A robot's suspension arm is lowered into an open slot in an upright bulkhead. Once the arm is in, something must close the slot again, and it must come off when the arm is serviced.
- Bulkhead: 12 mm steel, slot 36 mm wide and open at the top.
- M10 tapped holes, one each side of the slot, 35 mm from its centreline and 160 mm above the floor plate.
- The arm's top edge passes through the slot about 122 mm above the floor plate and moves a few millimetres.
- A kerb strike of 7.6 kN acts sideways 60 mm above the floor plate. A welded tie at floor level shares it, which leaves about 2.7 kN here, pulling or pushing across the slot.
- Make 300 a year.

This is a removable strap in tension or compression, with some bending because it lies on one face of the bulkhead. A laser-cut S355 plate of 100 x 40 x 8 mm spans the slot, with an 11 mm hole at each side on a 70 mm pitch.

At a hole the section is (40 - 11) x 8 = 232 mm², so 2.7 kN gives 12 MPa. The strap's middle lies 10 mm from the bulkhead's. If the strap alone takes the 27 N m that this makes, bending adds 87 MPa on (40 - 11) x 8² / 6 = 309 mm³. The total of 99 MPa is well below the 355 MPa at which the plate yields. The joint depends on friction, since the bolts have clearance. One M10 bolt of class 10.9 clamps with about 43 kN, which holds some 6 kN at a friction of 0.15. If it slips, the bulkhead beside the slot has to bend more.

With 8 mm here, an M10 x 20 bolt fills the bulkhead's 12 mm of thread. The lower edge lies 18 mm above the arm.

The model, in CadQuery:

```python
"""Bridge, drawn flat: x is the distance from the robot's centreline and y the height above the ground.

The slot's centreline is at x = 465, and the top of the floor plate at y = 40.
"""

import cadquery as cq

SIDES = (1, -1)  # left, right; front, rear
CLEAR = {3: 3.4, 4: 4.5, 5: 5.5, 6: 6.6, 8: 9, 10: 11, 12: 13.5, 16: 17}  # ISO 273 clearance holes
ARM_Y = 465
BRIDGE_Z = 200
BRIDGE_SIZE = (100, 40, 8)
BRIDGE_PITCH = 70

BRIDGE_HOLES = [(ARM_Y + s * BRIDGE_PITCH / 2, BRIDGE_Z) for s in SIDES]

result = (
    cq.Workplane("XY", origin=(ARM_Y, BRIDGE_Z, 0))
    .box(*BRIDGE_SIZE, centered=(True, True, False))
    .edges("|Z")
    .fillet(6)
    .faces(">Z")
    .workplane(origin=(0, 0, 0))
    .pushPoints(BRIDGE_HOLES)
    .hole(CLEAR[10])
)
```
